- Hinge pin for the arm that carries a drive wheel on a small indoor robot.
- Bracket: two flanks with 10 mm eyes, 38.4 over their outer faces.
- Arm between them: two plain plastic bushes, bore 10.02 to 10.04 once pressed in, centres 26 apart.
- Motion: the arm rocks between 5 degrees down and 6 up at every floor edge, for years, without grease.
- Load: the wheel runs beside the arm and twists it, which puts about 210 N on each bush, in opposite directions.
- It goes in from one side on the bench and must come out again for service.
- Mopped floors, so it gets wet. 8,000 a year.

A plastic bush lasts only on a smooth shaft that doesn't rust, so this is stainless steel with a ground shank. At 9.96 mm it runs with 0.06 to 0.08 of play in the bushes and still passes the 10 mm eyes.

Strength isn't the question. The flanks react with about 150 N, 5 mm outside the bushes, which bends the pin with 0.75 N m, or 8 MPa.

One end has a head of 14 × 2 that can't pass the eye. The other has a groove 8 mm across for a standard DIN 6799 clip, so the pin comes out without damage. The groove starts 38.8 under the head, which leaves 0.4 of float over the bracket's 38.4. Another 2.65 of shank beyond the groove backs the clip, and a 0.5 chamfer finds the bushes. Cold heading forms the head without turning away a 14 mm bar.

CAD program (build123d, mm):

```python
"""Pivot pin."""

from build123d import *

CUT = Mode.SUBTRACT
ON_FLOOR = (Align.CENTER, Align.CENTER, Align.MIN)
SHEET = 2.5
PIN_D = 10
LUG_IN = 16.7
LUG_OUT = LUG_IN + SHEET
PIN_PLAY, PIN_FLOAT, PIN_TIP = 0.04, 0.4, 3.7
PIVOT_PIN = dict(d=PIN_D, grip=2 * LUG_OUT, head=(14, 2), groove=(8, 1.05))  # for DIN 6799 8
LEAD_IN = 0.5


def clevis_pin(d, grip, head, groove):
    """Origin under the head."""
    with BuildPart() as pin:
        Cylinder((d - PIN_PLAY) / 2, grip + PIN_FLOAT + PIN_TIP, align=ON_FLOOR)
        with Locations((0, 0, -head[1])):
            Cylinder(head[0] / 2, head[1], align=ON_FLOOR)
        chamfer(pin.edges().sort_by(Axis.Z)[-1], LEAD_IN)
        with BuildSketch(Plane.XY.offset(grip + PIN_FLOAT)):
            Circle(d)
            Circle(groove[0] / 2, mode=CUT)
        extrude(amount=groove[1], mode=CUT)
    return pin.part


result = clevis_pin(**PIVOT_PIN)
```
